Job: carry a P-clip that holds a 42 mm cable sleeve clear of a robot's castings. The same piece serves in three places: hanging inside the base, standing on the turret, and on the side of the elbow.

Datum is the casting's flat seat, at the midpoint between two M6 threads 24 mm apart. The clip's M6 screw sits on the centre line, 66 mm off the seat. The clip's face is square to the seat, parallel to the line of the threads and 17 mm from it. On the elbow the clip goes on the opposite face and is turned 40° about its screw to aim the sleeve.

The sleeve's centre lies another 31 mm beyond the screw. Allow a pull of 100 N along the sleeve, parallel to the clip's face. The elbow moves fast and the air carries coolant mist. Yearly need: 2,400.

A plain angle meets all three places: a foot on the seat and an upright for the clip. It is laser-cut from 3 mm S235 and bent once, with an inner radius of 3 mm. It is then painted, as bare S235 rusts in coolant mist.

The clip gets a single round 6.6 mm hole, so it can be turned to any angle before it is tightened, as the elbow needs. Both faces of the upright are flat and free round the hole, so the clip fits on either.

The width of 44 mm leaves 10 mm from each foot hole's centre to the side. It also puts the strip on edge against the pull: 100 N x 97 mm on 3 x 44² / 6 = 968 mm³ is 10 MPa. The foot is weaker, as the same 9.7 Nm twists it: at most 3 x 9,700 / (44 x 3²) = 73 MPa of shear, about half of what S235 bears. The upright ends 74 mm above the seat, 8 mm past the clip's screw. The foot holes sit 11 mm from the start of the bend, so a 10 mm screw head lies flat.

The model, in CadQuery:

```python
"""Harness bracket. The seat is z = 0; the brief's datum, midway between the foot holes, is at x = 9, y = 0."""

import cadquery as cq

BRACKET_T = 3
legs = (20, 68)  # flat lengths
width = 44
bolts = (9, 24)
eye = (0, 66)
M6_CLEARANCE = 6.6

# The section of a strip bent square, inner radius t
t = BRACKET_T
x, z = legs[0] + 2 * t, legs[1] + 2 * t
bracket = (
    cq.Workplane("XZ")
    .lineTo(legs[0], 0)
    .tangentArcPoint((x, 2 * t), relative=False)
    .lineTo(x, z)
    .lineTo(x - t, z)
    .lineTo(x - t, 2 * t)
    .tangentArcPoint((legs[0], t), relative=False)
    .lineTo(0, t)
    .close()
    .extrude(width / 2, both=True)
)

foot_holes = (
    cq.Workplane("XY")
    .pushPoints([(bolts[0], side * bolts[1] / 2) for side in (1, -1)])
    .circle(M6_CLEARANCE / 2)
    .extrude(BRACKET_T)
)
eye_hole = (
    cq.Workplane("YZ")
    .workplane(offset=legs[0])
    .moveTo(*eye)
    .circle(M6_CLEARANCE / 2)
    .extrude(3 * BRACKET_T)
)

result = bracket.cut(foot_holes).cut(eye_hole)
```
